Rear half of a toy's handset. Datum: grip centre on the parting plane; Z forward.

- Outline, shared with the front: a C, outer radius 42, inner 25.5, cut at Y ±38.5 and X 10; three lobes of radius 16.5, centred at radius 47, at 180° and 41° either side. Depth 9.
- Front's lip: 1.2 deep, from 1.1 to 2 inside the outline.
- Four 2.3 x 8 screws, heads seated at Z -5.8: (-36, 40), (-49, -8.5), (-19.4, 24.6), (-15.5, -29.5).
- Half openings: leash 7 mm at X -63.5; bulb necks 10 mm at Y ±25.5; button 12 x 5 at (-1.5, -38.5).
- Circuit board 18 x 13 x 1 behind the button, with the button's 1.2 mm flange and a 3 mm contact pad between wall and board.
- On the parting plane inside: the leash's hose union, with a 9 mm collar from X -55.7 to -53.3 and a 5 mm hose behind it; the bulb's pump base, with a 5 mm body along Y from 30.3 to 36.35 at X 0.
- Three LR44 cells (11.6 x 5.4) in a row across the -Y lobe, axis at Z -1.4, with 5 mm wide strip contacts hooked over both ends.
- Flush battery door, 23.8 x 20.4 x 1.6, from radius 33.5 to 57.3 on the -Y lobe's centre line. It is hooked outward, and has an M2 screw and nut inward, at radius 37. The screw is captive: a 4 x 0.5 keeper holds it in the door, and it slides along with it.
- 100,000 a year.

So many seats in one part call for an injection moulding. ABS is tough enough for drops and takes fine ribs. Walls are 2 mm with 1 degree of draft, rounded outside and along the floor.

A step inside the wall's edge takes the front's lip with 0.15 mm of play. Four towers stand round the screws. Wells 3.2 mm deep sink the heads, above a 1.4 mm floor.

The cell bay is 18.6 mm long for 16.2 mm of cells; the rest is for the two sprung contacts. Its end walls are 2 mm thick, and the contacts hook over them. Each contact's tag stands in a slot backed by a rib, so it can't rock away from the cells.

The door's recess is 2.5 mm longer than the door, which slides by 1.7 mm to free its hook. The screw's passage is a slot for the same reason, and a hexagonal pocket holds the nut.

Slotted posts hold the board, and low ribs locate the parts at the leash and the bulb.

CAD program (CadQuery, mm):

```python
"""Back shell."""

import math
import cadquery as cq

DRAFT = 1
VESTIGE = 0.5
HOSE_D = 5
LEASH_D = 7
FERRULE_LONG = 5
SHOULDER_T = 2.4
HALF = 9
WALL = 2
EDGE_R = 1.3
FLOOR_R = 1  # between floor and wall
C_INNER, C_OUTER, ARM_SIDE, ARM_END, ARM_R = 25.5, 42, 38.5, 10, (2.6, 4.5)
TOE_R, TOE_RING, TOE_ANGLE, VALLEY_R = 16.5, 47, 41, 1
LEASH_SLIT = (1.3, 6.5)
LIP_T, LIP_HIGH, LIP_PLAY, RIB = 0.9, 1.2, 0.15, 1.2
SCREWS = [(-36, 40), (-49, -8.5), (-19.4, 24.6), (-15.5, -29.5)]
SCREW_D = 2.3
SCREW_Z = -5.8
WELL_D = 4.9
TOWER_D = 7.4
TOWER_FLOOR = 1.4
BULB_NECK_D = 10
PUMP_BODY_D = 5
BUTTON_X = -1.5
BUTTON_CAP = (12, 5)
BUTTON_FLANGE = (14, 7.4, 1.2)
PAD_HIGH = 3
BOARD = (18, 13, 1)
BOARD_Y = -ARM_SIDE + WALL + BUTTON_FLANGE[2] + PAD_HIGH + 0.07  # the wall leans in by its draft
BAY_ANGLE = 180 + TOE_ANGLE
BAY_W = 12
BAY_HALF = 9.3
BAY_END = 2
BAY_TOP = 4.6
DOOR_FROM, DOOR_TO, DOOR_W, DOOR_R, DOOR_T, DOOR_SLIDE, DOOR_PLAY = 33.5, 57.3, 20.4, 5.5, 1.6, 1.7, 0.15
DOOR_SCREW_X, HOOK_W, HOOK_T, NUT_Z, NUT_FLATS, NUT_BOSS_D = 37, 9, 1.1, -3.2, 4, 7
NUT_T, KEEPER_D, KEEPER_T = 1.6, 4, 0.5
DOOR_SCREW_D = 2
CONTACT_W = 5
CONTACT_T = 0.2
CONTACT_R = 0.8
CONTACT_TOP = 4.3
CONTACT_LEGS = (8, 9, 1.8)  # tag, leaf and tip
CONTACT_PLAY, CONTACT_SLOT, CONTACT_RIB_Z, CONTACT_LEAD_IN = 0.1, (1.1, 3.2), -1.4, 0.8  # the tag stands in a slot between the bay's end wall and a rib
CONTACT_PLACES = [cq.Location((TOE_RING, 0, 0), (0, 0, angle)) for angle in (90, -90)]
TOE_TIP = -TOE_RING - TOE_R
TOE_FERRULE = cq.Plane(origin=(TOE_TIP + WALL + 0.8, 0, 0), xDir=(0, 0, 1), normal=(1, 0, 0))
TOES = [(-TOE_RING * math.cos(math.radians(a)), TOE_RING * math.sin(math.radians(a))) for a in (TOE_ANGLE, 0, -TOE_ANGLE)]
FLOOR = WALL - HALF
BACKWARD = cq.Plane(origin=(0, 0, 0), xDir=(1, 0, 0), normal=(0, 0, -1))


def c_outline():
    c = (
        cq.Sketch()
        .circle(C_OUTER)
        .push([(ARM_END - C_OUTER, 0)])
        .rect(2 * C_OUTER, 2 * ARM_SIDE, mode="i")
        .reset()
        .push([(C_OUTER, 0)])
        .slot(2 * C_OUTER, 2 * C_INNER, mode="s")
        .reset()
        .faces()
        .val()
    )
    for radius, y in zip(ARM_R, (C_INNER, ARM_SIDE)):
        c = c.fillet2D(radius, [v for v in c.Vertices() if abs(v.X - ARM_END) + abs(abs(v.Y) - y) < 0.01])
    return c.fillet2D(8, [v for v in c.Vertices() if v.X < 0 and abs(abs(v.Y) - ARM_SIDE) < 0.01])


def paw_outline(inset=0):
    if inset:
        return cq.Face.makeFromWires(paw_outline().outerWire().offset2D(-inset)[0])
    web = [*TOES, *[(x * 0.8, y * 0.8) for x, y in TOES[::-1]], TOES[0]]
    paw = (
        cq.Sketch()
        .face(c_outline().outerWire())
        .push(TOES)
        .circle(TOE_R)
        .reset()
        .polygon(web)
        .clean()
        .reset()
        .faces()
        .val()
    )
    valleys = [
        v for v in paw.Vertices()
        if C_OUTER - 1.5 < math.hypot(v.X, v.Y) < TOE_RING
        and min(abs(math.dist((v.X, v.Y), toe) - TOE_R) for toe in TOES) < 0.01
    ]
    return paw.fillet2D(VALLEY_R, valleys)


def extrude_backward(outline, amount):
    return cq.Workplane(BACKWARD).add(outline.moved(cq.Location(BACKWARD))).extrude(amount, taper=DRAFT)


def shell_blank():
    """A half of the handset before it is hollowed."""
    return extrude_backward(paw_outline(), HALF).faces("<Z").edges().fillet(EDGE_R)


def back_room():
    """The hollow of the back shell, with its corners rounded."""
    corner = FLOOR_R + 0.3
    outline = cq.Face.makeFromWires(paw_outline(WALL + corner).outerWire().offset2D(corner)[0])
    return extrude_backward(outline, -FLOOR).faces("<Z").edges().fillet(FLOOR_R)


def rib(x, y, length, width, z_from, z_to):
    """It stands on z_from, and tapers toward z_to."""
    return cq.Workplane("XY", origin=(x, y, z_from)).rect(length, width).extrude(z_to - z_from, taper=0.6)


def shared_ribs(z):
    """What both shells have on their inner face at z: a stop behind the union, a seat for the pump base, and slots for the board."""
    way, ends = -math.copysign(1, z), BOARD[0] / 2
    ribs = [rib(TOE_FERRULE.origin.x + FERRULE_LONG + SHOULDER_T + RIB / 2 + 0.2, 0, RIB, 7, z, -way * (HOSE_D / 2 + 0.2))]
    ribs += [rib(0, ARM_SIDE - WALL - 1.5, RIB, 4, z, -way * (PUMP_BODY_D / 2 + 0.1))]
    board = cq.Workplane("XY", origin=(BUTTON_X, BOARD_Y + BOARD[2] / 2 - 0.05, 0)).box(BOARD[0] + 0.4, BOARD[2] + 0.25, 2 * HALF)
    for side in (1, -1):
        post = rib(BUTTON_X + side * (ends + 0.2), BOARD_Y - 1.1, 2.4, 6.8, z, z + way * 3)
        ribs.append(post.cut(board))
    return ribs


def side_openings():
    """Across the parting: for the leash, both ends of the bulb, and the button."""
    return [
        cq.Workplane("YZ", origin=(TOE_TIP, 0, 0)).cylinder(7, (LEASH_D + 0.1) / 2),
        cq.Workplane("XY", origin=(TOE_TIP + 1, -LEASH_SLIT[1] / 2, 0)).box(5, LEASH_SLIT[1], LEASH_SLIT[0]),
        *(cq.Workplane("XZ", origin=(0, side * C_INNER, 0)).cylinder(7, (BULB_NECK_D + 0.1) / 2) for side in (1, -1)),
        cq.Workplane("XY", origin=(BUTTON_X, -ARM_SIDE, 0)).box(BUTTON_CAP[0] + 0.4, 5, BUTTON_CAP[1] + 0.4),
    ]


def door_outline(grow=0, slide=0):
    return (
        cq.Sketch()
        .push([((DOOR_FROM - slide + DOOR_TO) / 2, 0)])
        .rect(DOOR_TO - DOOR_FROM + slide + 2 * grow, DOOR_W + 2 * grow)
        .reset()
        .vertices()
        .fillet(DOOR_R + grow)
    )


def screw_slot(width, z):
    """The way of the door's captive screw as the door slides."""
    return cq.Workplane("XY", origin=(DOOR_SCREW_X - DOOR_SLIDE / 2, 0, z)).slot2D(DOOR_SLIDE + width, width)


def back_pockets():
    """What is sunk into the back from outside: the door's recess and the screw wells."""
    recess = (
        cq.Workplane("XY", origin=(0, 0, -HALF))
        .placeSketch(door_outline(DOOR_PLAY, DOOR_SLIDE + VESTIGE))
        .extrude(DOOR_T)
        .rotate((0, 0, 0), (0, 0, 1), BAY_ANGLE)
    )
    wells = [cq.Solid.makeCone(WELL_D / 2 + 0.06, WELL_D / 2, SCREW_Z + HALF, cq.Vector(x, y, -HALF)) for x, y in SCREWS]
    return [recess, *wells]


def contact_rib():
    """It ties the bay's end wall to the toe's wall and backs the tag, so that the contact can't rock away from the cells."""
    start, end = BAY_HALF + BAY_END, TOE_R - WALL + 0.3
    return rib((start + end) / 2, 0, end - start, RIB, FLOOR, CONTACT_RIB_Z)


def contact_slot():
    """For the tag, with a lead-in on the rib. It runs on into the end wall, which leaves room for the solder and for the mould's steel."""
    x = BAY_HALF + BAY_END + CONTACT_PLAY + CONTACT_T / 2
    z = CONTACT_TOP - CONTACT_T / 2 - CONTACT_LEGS[0]
    back = x + CONTACT_T / 2 + 0.02
    height = BAY_TOP - z
    widening = 2 * height * math.tan(math.radians(0.6))
    lead_in = (
        cq.Workplane("XY")
        .box(CONTACT_LEAD_IN, 2 * RIB, CONTACT_LEAD_IN)
        .rotate((0, 0, 0), (0, 1, 0), 45)
        .translate((back, 0, CONTACT_RIB_Z))
    )
    return (
        cq.Workplane("XY", origin=(back - CONTACT_SLOT[0] / 2, 0, z - 0.5 + height))
        .rect(CONTACT_SLOT[0] + widening, CONTACT_SLOT[1] + widening)
        .extrude(-height, taper=0.6)
        .union(lead_in)
    )


ledge = DOOR_T - HALF
tag_rib, tag_slot = contact_rib(), contact_slot()

bay = (
    cq.Workplane("XY", origin=(0, 0, FLOOR))
    .placeSketch(door_outline(DOOR_PLAY + RIB, DOOR_SLIDE + VESTIGE))
    .extrude(ledge + RIB - FLOOR)
)
bay = bay.union(
    cq.Workplane("XY", origin=(TOE_RING, 0, BAY_TOP))
    .placeSketch(cq.Sketch().rect(BAY_W + 2 * RIB, 2 * (BAY_HALF + BAY_END)).vertices().fillet(1.5))
    .extrude(FLOOR - BAY_TOP, taper=-0.6)
)
bay = bay.union(screw_slot(NUT_BOSS_D, FLOOR).extrude(NUT_Z + NUT_T - FLOOR, taper=DRAFT))
for place in CONTACT_PLACES:
    bay = bay.union(cq.Workplane(obj=tag_rib.val().moved(place)))

rooms = (
    cq.Workplane("XY", origin=(TOE_RING, 0, BAY_TOP))
    .placeSketch(cq.Sketch().rect(BAY_W + 0.1, 2 * BAY_HALF).vertices().fillet(0.6))
    .extrude(ledge - BAY_TOP, taper=0.6)
)
rooms = rooms.union(  # notches for the contacts
    cq.Workplane("XY", origin=(TOE_RING, 0, CONTACT_TOP - CONTACT_T - CONTACT_R))
    .box(CONTACT_W + 0.2, 2 * (BAY_HALF + BAY_END + 0.5), 3, centered=(True, True, False))
)
for place in CONTACT_PLACES:
    rooms = rooms.union(cq.Workplane(obj=tag_slot.val().moved(place)))
hook_room = DOOR_SLIDE + HOOK_T + 0.25
rooms = rooms.union(  # for the door's hook
    cq.Workplane("XY", origin=(DOOR_TO + DOOR_PLAY - hook_room / 2, 0, ledge))
    .box(hook_room, HOOK_W + 0.4, RIB, centered=(True, True, False))
)
rooms = rooms.union(
    cq.Workplane("XY", origin=(DOOR_TO + DOOR_PLAY, 0, FLOOR))
    .box(RIB + 0.2, HOOK_W + 0.4, RIB, centered=(False, True, False))
)
rooms = rooms.union(screw_slot(DOOR_SCREW_D + 0.3, ledge).extrude(NUT_Z + NUT_T - ledge, taper=-DRAFT))
rooms = rooms.union(screw_slot(KEEPER_D + 0.4, ledge).extrude(KEEPER_T + 0.2))
rooms = rooms.union(
    cq.Workplane("XY", origin=(DOOR_SCREW_X, 0, NUT_Z))
    .transformed(rotate=(0, 0, 30))
    .polygon(6, (NUT_FLATS + 0.1) / math.cos(math.radians(30)))
    .extrude(NUT_T)
)

shell = shell_blank().cut(back_room())
shell = shell.cut(cq.Workplane(obj=paw_outline(WALL - LIP_T - LIP_PLAY)).extrude(-(LIP_HIGH + 0.2)))
for opening in side_openings():
    shell = shell.cut(opening)
shell = shell.union(bay.rotate((0, 0, 0), (0, 0, 1), BAY_ANGLE))
for part in shared_ribs(FLOOR):
    shell = shell.union(part)
for x, y in SCREWS:
    shell = shell.union(
        cq.Workplane(obj=cq.Solid.makeCone(TOWER_D / 2 + 0.05, TOWER_D / 2, SCREW_Z + TOWER_FLOOR - FLOOR, cq.Vector(x, y, FLOOR)))
    )
for x, y in SCREWS:
    shell = shell.cut(cq.Workplane("XY", origin=(x, y, FLOOR)).circle(SCREW_D / 2 + 0.15).extrude(4))
shell = shell.cut(rooms.rotate((0, 0, 0), (0, 0, 1), BAY_ANGLE))
for pocket in back_pockets():
    shell = shell.cut(pocket)

result = shell
```
